- Job: the chassis of a small two-wheeled robot car; it carries everything else.
- Datum: over the middle of the wheel axis; x across, nose towards -y.
- Two gearboxes support it from below, at x = ±28.7 to ±47.5, y = -26.3 to 11.3. Bracket legs, 10 x 3 mm, pass down against both sides of each at y = -20.5. Their upper M3 nuts, inboard, reach above the gearboxes' tops and need a spanner.
- Wheels: inner faces at x = ±52, within 33 mm of the axis.
- M3 screws: castor (±15, -63 and -87); motor driver (±18.5, 17.5 and 54.5); cell holder (±25, 47.5); sensor posts (±36.5, -117.5); controller carrier (-30.7 and 14.7, -119.2).
- Battery box: 3 mm pegs at (±20, -44.2), tied down by wire.
- Nine jumpers with 2.5 mm square sockets pass through near the front.
- Leads, 1.3 mm thick: each motor's pair is laced through at (±45, 49), (±32.5, 17) and (±45, -41); the cell holder's pair comes up at (0, 12).
- Load: 50 N by hand at (0, -20.5); each wheel then pushes up with at most 21 N at x = ±65.
- Pupils bolt on extras. Indoor use; 1,000 a year.

Everything mounts on one plane, so a flat plate will do. Laser-cut acrylic, 3 mm thick, needs no tool, and every seat is simply cut through.

The body is 100 mm wide, which leaves 2 mm to each wheel. Behind the wheels it widens to 143 mm, giving room for extras; spare holes of 3 to 4 mm are spread over the plate. The pair at (±32.5, 0) lies over the gearboxes, where no nut fits.

Bracket seats are 0.3 mm larger than the legs. The outer ones break through the edge as notches. Beside the inner ones, 10 x 14 mm openings let the nuts and a spanner in.

Beside these and the cross openings, a wheel's push gives 21 x 48 = 1,008 N mm. The 5.8 mm left there would alone see 116 MPa against acrylic's 60, so the sheet ahead and behind must carry most of it; this and the square corners need a test.

Six 9 x 4.5 mm slots, of which four are used, pass the jumper sockets one at a time. One long slot at y = -63 takes both rear castor screws and the tie wire.

The model, in FreeCAD:

```python
"""Deck."""

import FreeCAD as App
import Part
from FreeCAD import Vector

SIDES = (-1, 1)
GRID = 2.54  # pitch of all headers, sockets and perforations
M3_CLEAR = 3.2
GEARBOX_T = 18.8
FIX_X = 20.5
SHEET = 3
DECK_HALF, NOSE_CORNER, NOSE_Y = 50, -118, -127
WING_Y, WING_HALF, WING_BEND, TAIL_Y = 45, 71.5, (54, 65), 74
CROSS_X, CROSS_LONG, CROSS_WIDE = 21, (8.5, 19), (14, 6.5)
WIRE_SLOT_X, WIRE_SLOT_Y, WIRE_SLOT_PITCH, WIRE_SLOT = 40.5, -87.5, 8.7, (9, 4.5)
WING_SLOT_AT, WING_SLOT, WING_SLOT_ANGLE = (48.5, 56), (24, 3.5), 27
TAIL_SLOT_Y, TAIL_SLOT_L, CASTOR_SLOT_L = 65, 56, 51
WINDOW_AT, WINDOW = (31.5, 45), (3.5, 7)
WING_HOLE, LACE_HOLE, MOTOR_HOLE = (45, 49), (32.5, 17), (45, -41)  # the motor leads' way
SUPPLY_HOLE, TIE_HOLE = (0, 12), (0, -0.5)
ARC_SLOT_AT, ARC_SLOT_R, ARC_SLOT_SPAN = (-31.5, -48), 7, (105, 90)  # it runs in under the battery box; start and sweep
ARC_SLOT_W = 2.2
SPARE_HOLES = {  # diameter: places on the +x side, mirrored
    3: [(59.5, 57.5), (51.5, 62), (43.5, 65), (10, 70)],
    3.5: [(40.5, 35.5), (36, 29), (24, 22), (24, 41), (32.5, 0), (10.5, -0.5)],
    4: [(45, -46.5), (45, -57), (37.5, -63), (45, -71.5), (45, -109.5), (18.5, -104.5), (26.5, -115), (6.5, -119)],
}
GEARBOX_OUT = 47.5
GEARBOX_IN = GEARBOX_OUT - GEARBOX_T
BRACKET_HEAD = (17, 7)
BRACKET_LEG = 10
SLOT_PLAY = 0.3
NUT_POCKET = (10, 14)  # room in the deck for the upper motor nut's way onto its screw, and for an open spanner
CASTOR_Y = -75
CASTOR_HOLES = (30, 24)
HOLDER_Y = 47.5
HOLDER_SCREW_X = 25
BOX_W = 30
BOX_Y = -(FIX_X + BRACKET_HEAD[0] / 2 + BOX_W / 2 + 0.2)
PEG_X = 20
PEG_HOLE = 3.5
DRIVER_Y = 36
DRIVER_HOLES = 37
DRIVER_MOUNTS = [(a * DRIVER_HOLES / 2, b * DRIVER_HOLES / 2) for a in SIDES for b in SIDES]
NANO_AT = (-9.4, -106.5)
NANO_ROW = 3 * GRID
CARRIER_X, CARRIER, CARRIER_HOLE_IN = 1.4, (51.4, 32), 3
PLUG_ROW = NANO_ROW + 2 * GRID
CARRIER_HOLES = [(CARRIER_X + s * (CARRIER[0] / 2 - CARRIER_HOLE_IN), -PLUG_ROW) for s in SIDES]
POST_X = 36.5
POST_Y = -117.5


def mirrored(places):
    """Each place, and its twin across the middle."""
    return [(s * x, y) for x, y in places for s in SIDES]


def row(count, pitch=GRID):
    """Even places about zero."""
    return [(k - (count - 1) / 2) * pitch for k in range(count)]


def openings(places, length, width, angle=0):
    """Rectangular cutters through the sheet, centred on the places."""
    boxes = []
    for x, y in places:
        box = Part.makeBox(length, width, SHEET, Vector(x - length / 2, y - width / 2, 0))
        box.rotate(Vector(x, y, 0), Vector(0, 0, 1), angle)
        boxes.append(box)
    return boxes


def holes(places, radius):
    """Round cutters through the sheet."""
    return [Part.makeCylinder(radius, SHEET, Vector(x, y, 0)) for x, y in places]


DRIVER_SCREWS = [(x, DRIVER_Y + y) for x, y in DRIVER_MOUNTS]
CARRIER_POSTS = [(NANO_AT[0] + x, NANO_AT[1] + y) for x, y in CARRIER_HOLES]

nose = Part.Arc(Vector(-DECK_HALF, NOSE_CORNER, 0), Vector(0, NOSE_Y, 0), Vector(DECK_HALF, NOSE_CORNER, 0)).toShape()
tail = Part.Arc(Vector(-WING_BEND[0], WING_BEND[1], 0), Vector(0, TAIL_Y, 0), Vector(WING_BEND[0], WING_BEND[1], 0)).toShape()
flanks = []
for s in SIDES:
    bend = Vector(s * WING_BEND[0], WING_BEND[1], 0)
    tip = Vector(s * WING_HALF, WING_Y + 3, 0)
    flank = Part.makePolygon([
        Vector(s * DECK_HALF, NOSE_CORNER, 0),
        Vector(s * DECK_HALF, WING_Y, 0),
        Vector(s * WING_HALF, WING_Y, 0),
        tip,
    ]).Edges
    # the wing's arc leaves the tail's arc tangentially, so its centre is on the same radius
    inward = (tail.Curve.Center - bend).normalize()
    chord = tip - bend
    radius = chord.dot(chord) / (2 * chord.dot(inward))
    centre = bend + inward * radius
    middle = centre + ((bend + tip) * 0.5 - centre).normalize() * radius
    flank.append(Part.Arc(tip, middle, bend).toShape())
    flanks.append(flank)
left, right = flanks
outline = Part.Face(Part.Wire([nose] + right + [tail] + left[::-1]))
deck = outline.extrude(Vector(0, 0, SHEET))

corners = []
for e in deck.Edges:
    c = e.CenterOfMass
    upright = abs(c.z - SHEET / 2) < 0.1
    if upright and (abs(c.y - NOSE_CORNER) < 0.1 or abs(c.x) > WING_HALF - 0.1 and c.y < WING_Y + 1):
        corners.append(e)
deck = deck.makeFillet(1.5, corners)

# seats of the motor brackets
cutters = openings(
    mirrored([(GEARBOX_OUT + SHEET / 2, -FIX_X), (GEARBOX_IN - SHEET / 2, -FIX_X)]),
    SHEET + SLOT_PLAY,
    BRACKET_LEG + SLOT_PLAY,
)
cutters += openings(mirrored([(GEARBOX_IN - SHEET - NUT_POCKET[0] / 2, -FIX_X)]), *NUT_POCKET)

# openings and slots
cutters += openings(mirrored([(CROSS_X, 0)]), *CROSS_LONG)
cutters += openings(mirrored([(CROSS_X, 0)]), *CROSS_WIDE)
cutters += openings(mirrored([(WIRE_SLOT_X, WIRE_SLOT_Y + y) for y in row(3, WIRE_SLOT_PITCH)]), *WIRE_SLOT)
cutters += openings(mirrored([WINDOW_AT]), *WINDOW)
for s in SIDES:
    cutters += openings([(s * WING_SLOT_AT[0], WING_SLOT_AT[1])], *WING_SLOT, angle=-s * WING_SLOT_ANGLE)
cutters += openings([(0, TAIL_SLOT_Y)], TAIL_SLOT_L, M3_CLEAR)
cutters += openings([(0, CASTOR_Y + CASTOR_HOLES[1] / 2)], CASTOR_SLOT_L, M3_CLEAR)  # takes the castor's rear screws and the tie wire
arc_at = Vector(ARC_SLOT_AT[0], ARC_SLOT_AT[1], 0)
arc = Part.makeCylinder(ARC_SLOT_R + ARC_SLOT_W / 2, SHEET, arc_at, Vector(0, 0, 1), ARC_SLOT_SPAN[1])
arc = arc.cut(Part.makeCylinder(ARC_SLOT_R - ARC_SLOT_W / 2, SHEET, arc_at))
arc.rotate(arc_at, Vector(0, 0, 1), ARC_SLOT_SPAN[0])
cutters.append(arc)

cutters += holes(
    mirrored([(POST_X, POST_Y), (HOLDER_SCREW_X, HOLDER_Y), (CASTOR_HOLES[0] / 2, CASTOR_Y - CASTOR_HOLES[1] / 2)])
    + DRIVER_SCREWS
    + CARRIER_POSTS,
    M3_CLEAR / 2,
)
cutters += holes(mirrored([WING_HOLE, MOTOR_HOLE]) + [SUPPLY_HOLE], 2)
cutters += holes(mirrored([LACE_HOLE]) + [TIE_HOLE], 2.25)
cutters += holes(mirrored([(PEG_X, BOX_Y)]), PEG_HOLE / 2)
for d, places in SPARE_HOLES.items():
    cutters += holes(mirrored(places), d / 2)

result = deck.cut(cutters)
Part.show(result)
```
